On a drone's roof a small laser head turns at 50 rpm. This part carries the head and covers its drive.

Datum: the head's axis at roof level; x sideways, y rearward, z up, in mm. The head is moulded in ABS and has a 5 mm spindle, and a 9 mm collar above it that must rest at z 15.8. On the spindle sits a gear wheel, 9.9 across, with its top at z 13.2. A pinion, 6.9 across, stands at (5.3, 5.3) with its top at the same height, and mustn't climb off its shaft. Below them are a 6 mm motor and an 8.4 mm sensor.

The part stands on a base 24.9 wide and 26.5 long at z 0, which has low locating lugs just inside its edge and 1.6 mm holes at (−7, 7) and (7, −7). Users unplug the whole unit by pulling on the head with about 5 N. Outdoor use, dry, 0 to 40 °C. 60,000 a year.

Cover and bearing can be one piece, because the load is tiny: a 5 mm spindle at 50 rpm slides at 13 mm/s. I mould a cup in ABS with 1.2 mm walls and make its top a plain bush, bored 5.2 mm and 2.4 mm long. The head's collar runs on its upper face. Both parts are ABS, which squeaks and wears when it runs dry on itself, so the bore and that face must be greased at assembly, with a synthetic (PAO) grease approved for ABS.

The bush ends 0.2 mm above the gear wheel. When someone pulls on the head, the wheel comes up against it and the 5 N passes into the pedestal. A 2.6 mm peg ends 0.3 mm above the pinion and keeps that on its shaft.

The foot is 25 x 26.6 mm, to match the base. The walls lean in to 23 x 23 near the top, which still clears the gears and lets the cup leave its mould easily.

Two 3.4 mm posts reach down from the roof of the cup to the base and take 1.4 mm thread-forming screws from below. They set the size of the top. One of 20.8 x 21.4 mm would clear the gears too, but its leaning side walls would come within 0.4 mm of these posts and run into them at the bevel under the roof, so the mould's steel between them would thin out to a blade that breaks easily. The top of 23 x 23 mm leaves about 1 mm of steel even at the roof.

The part in CadQuery (millimetres):

```python
"""Pedestal, drawn in the drone's coordinates: the brief's datum lies at x 0, y -20.5, z 84."""

import math
import cadquery as cq

THIN = 1.2
DRAFT = 1
PLAY = 0.2
SCREW_D, SCREW_PILOT, SCREW_BOSS = 1.4, 1.1, 3.4  # thread, cored pilot, boss
ROOF_Z = 84
TURRET_Y = -20.5
PEDESTAL, PEDESTAL_TOP, PEDESTAL_R = (25, 26.6), (23, 23), 2  # the top leaves the mould about 1 mm of steel beside the screw posts
PEDESTAL_EDGE_Z, PEDESTAL_Z, PEDESTAL_CHAMFER = 97.6, 99.8, 1.2
SPINDLE_D = 5
MODULE, PINION_TEETH, WHEEL_TEETH, GEAR_Z, GEAR_T = 0.5, 12, 18, 94.6, 2.6
GEAR_DISTANCE = MODULE * (PINION_TEETH + WHEEL_TEETH) / 2
GEARMOTOR_AT = (
    GEAR_DISTANCE * math.cos(math.radians(45)),
    TURRET_Y + GEAR_DISTANCE * math.sin(math.radians(45)),
)
PEDESTAL_SCREWS = [(-7, TURRET_Y + 7), (7, TURRET_Y - 7)]


def section(size, inset, z):
    """A rounded rectangle at level z, with its edges moved inward."""
    return (
        cq.Sketch()
        .rect(size[0] - 2 * inset, size[1] - 2 * inset)
        .vertices()
        .fillet(max(PEDESTAL_R - inset, 0.3))
        .moved(cq.Location((0, 0, z)))
    )


def peg(d, start, end, draft=DRAFT, at=(0, 0)):
    """A boss or cored hole of diameter d at start; it narrows toward end by the draft."""
    length = abs(end - start)
    end_r = d / 2 - length * math.tan(math.radians(draft))
    direction = cq.Vector(0, 0, math.copysign(1, end - start))
    return cq.Workplane(obj=cq.Solid.makeCone(d / 2, end_r, length, cq.Vector(*at, start), direction))


def pedestal_body(wall=0.0):
    return (
        cq.Workplane("XY", origin=(0, TURRET_Y, 0))
        .placeSketch(
            section(PEDESTAL, wall, ROOF_Z),
            section(PEDESTAL_TOP, wall, PEDESTAL_EDGE_Z - wall / 4),
            section(PEDESTAL_TOP, wall + PEDESTAL_CHAMFER * (1 - wall / 2), PEDESTAL_Z - wall),
        )
        .loft(ruled=True)
    )


def make_pedestal():
    pedestal = pedestal_body().cut(pedestal_body(THIN))
    for at in PEDESTAL_SCREWS:
        pedestal = (
            pedestal.union(peg(SCREW_BOSS, ROOF_Z, PEDESTAL_Z - 1, -0.6, at))
            # the hole for a thread-forming screw, with its lead-in
            .cut(peg(SCREW_PILOT + 0.06, ROOF_Z, ROOF_Z + 4.6, 0.6, at))
            .cut(peg(SCREW_D + 0.1, ROOF_Z, ROOF_Z + 0.4, 35, at))
        )

    # plain bush for the spindle
    spindle_hole = (
        cq.Workplane("XY", origin=(0, TURRET_Y, GEAR_Z))
        .circle((SPINDLE_D + 0.2) / 2)
        .extrude(PEDESTAL_Z - GEAR_Z)
    )
    pedestal = pedestal.union(
        peg(SPINDLE_D + 2.4, PEDESTAL_Z - 1, GEAR_Z + GEAR_T + PLAY, at=(0, TURRET_Y))
    ).cut(spindle_hole)

    # keeps the pinion on its shaft
    return pedestal.union(peg(2.6, PEDESTAL_Z - 1, GEAR_Z + GEAR_T + 0.3, at=GEARMOTOR_AT))


result = make_pedestal()
```
